This bracket joins a drone's scanner head to its deck. The head weighs about 0.4 kg, with its centre 30 mm ahead of its rear face; allow five times its weight on landing.

Datum: centre of that rear face, x sideways, y up, in mm. The head has a 40 mm spigot, 3.7 long, with an O-ring; four M3 threads on a 47 circle at 45°; and a 3 mm dowel at y 23.5. Behind it sits a slip ring with a flange 24 across, its back 4.8 behind the face, with M2 threads 19 apart and central wires. Two leads pass in 3 mm sleeves at (−23.5, 0) and (13, 7.5).

The deck's top is at y −13.5 and starts 9.5 behind the face. At x ±27 there are M3 threads under it 29.5 back, 3 mm dowels 23 back, and hull screws 13.5 back; the hull's bosses end 8 above the deck. Everything must fit a 70.4 mm bore. We build 200 a year.

The scanner's direction depends on this piece, so the head's face and the feet come from one block of 6061-T6. The face and its register are milled first, then the block is cut down to the feet.

A 6 mm disc of 60 mm diameter carries the head. Its 40 mm register is 4 mm deep, with a lead-in of 20° over 0.8 mm so that the edge doesn't cut the O-ring. A further recess centres the slip ring and leaves a 1.2 mm floor for its screws.

Two feet, 10 wide and 8 high, reach back 36 mm from the face, past all three deck fixings. Five times 0.4 kg is 20 N, at 39.5 mm from the deck's edge. Shared by two feet, that is 395 N mm each. At the hull screw's hole, 6.6 mm of width remains, and the stress is about 6 MPa. The feet are sized by screws and dowels, not by strength.

The model, in OpenSCAD:

```openscad
// Lidar mount. The origin is the centre of the head's rear face, with x to the drone's left, y up and z forward.

$fn = 180;

AXIS_Z = 150;
COLLAR_Y = -92;
DECK_Z = 136.5;
BEAM_Y = 62.5;
BEAM_SCREW_X = 27;
BEAM_DOWEL_Y = 69;
DOWEL_D = 3;
HULL_SCREW_Y = -78.5;
MOUNT_R = 30;
MOUNT_T = 6;
MOUNT_FOOT_X = [22, 32];
MOUNT_FOOT_H = 8;
MOUNT_END_Y = -56;
MOUNT_FILLET = 2.2;
REGISTER_LEAD = 0.8;  // the mount's lead-in for the spigot's O-ring, ISO 3601-2
REGISTER_LEAD_ANGLE = 20;
BASE_SPIGOT = [40, 4];
BASE_PCD = 47;
HUB_BORE_D = 8;
SLIP_FLANGE_D = 24;
SLIP_SCREWS = 19;
SLIP_RECESS = 0.8;
WIRE_HOLE_D = 3;
STATOR_WIRE_R = 15;
CLEARANCE_M2 = 2.4;
CLEARANCE_M3 = 3.4;
SIDES = [1, -1];
eps = 0.01;

function polar(r, angle) = [r * cos(angle), r * sin(angle)];

BASE_SCREWS = [for (a = [45:90:315]) polar(BASE_PCD / 2, a)];
BASE_DOWEL = polar(BASE_PCD / 2, 90);
ENCODER_WIRE = polar(BASE_PCD / 2, 180);
STATOR_WIRE = polar(STATOR_WIRE_R, 30);

module feet_outline() {
    for (s = SIDES)
        translate([s * (MOUNT_FOOT_X[0] + MOUNT_FOOT_X[1]) / 2, DECK_Z + MOUNT_FOOT_H / 2 - AXIS_Z])
            square([MOUNT_FOOT_X[1] - MOUNT_FOOT_X[0], MOUNT_FOOT_H], center = true);
}

// The disc that carries the lidar, and the two feet that reach back over the deck.
module mount_outline() {
    offset(r = -MOUNT_FILLET) offset(delta = MOUNT_FILLET) {
        circle(MOUNT_R);
        feet_outline();
    }
}

// The spigot's register with its lead-in, and the slip ring's recess behind it.
module register() {
    spigot_r = BASE_SPIGOT[0] / 2;
    lead_r = spigot_r + REGISTER_LEAD * tan(REGISTER_LEAD_ANGLE);
    slip_r = (SLIP_FLANGE_D + 0.05) / 2;
    slip_back = -BASE_SPIGOT[1] - SLIP_RECESS;
    rotate_extrude()
        polygon([
            [0, slip_back],
            [slip_r, slip_back],
            [slip_r, -BASE_SPIGOT[1]],
            [spigot_r, -BASE_SPIGOT[1]],
            [spigot_r, -REGISTER_LEAD],
            [lead_r, 0],
            [lead_r, eps],
            [0, eps]
        ]);
}

module disc_holes(d, places) {
    for (p = places)
        translate([p[0], p[1], -MOUNT_T - eps])
            cylinder(d = d, h = MOUNT_T + 2 * eps);
}

// Holes through the disc, by diameter.
module mount_holes() {
    disc_holes(CLEARANCE_M3, BASE_SCREWS);
    disc_holes(DOWEL_D + 0.1, [BASE_DOWEL]);
    disc_holes(WIRE_HOLE_D, [ENCODER_WIRE, STATOR_WIRE]);
    disc_holes(CLEARANCE_M2, [for (s = SIDES) [s * SLIP_SCREWS / 2, 0]]);
    disc_holes(HUB_BORE_D, [[0, 0]]);
}

// Holes down through the feet: diameter, and station along the drone, where the head's rear face is at COLLAR_Y.
module foot_holes() {
    for (s = SIDES, hole = [[CLEARANCE_M3, -BEAM_Y], [DOWEL_D + 0.1, -BEAM_DOWEL_Y], [CLEARANCE_M3, HULL_SCREW_Y]])
        translate([s * BEAM_SCREW_X, 0, COLLAR_Y - hole[1]])
            rotate([90, 0, 0])
                cylinder(d = hole[0], h = MOUNT_R);
}

difference() {
    union() {
        translate([0, 0, -MOUNT_T])
            linear_extrude(MOUNT_T)
                mount_outline();
        translate([0, 0, COLLAR_Y - MOUNT_END_Y])
            linear_extrude(MOUNT_END_Y - COLLAR_Y)
                feet_outline();
    }
    register();
    mount_holes();
    foot_holes();
}
```
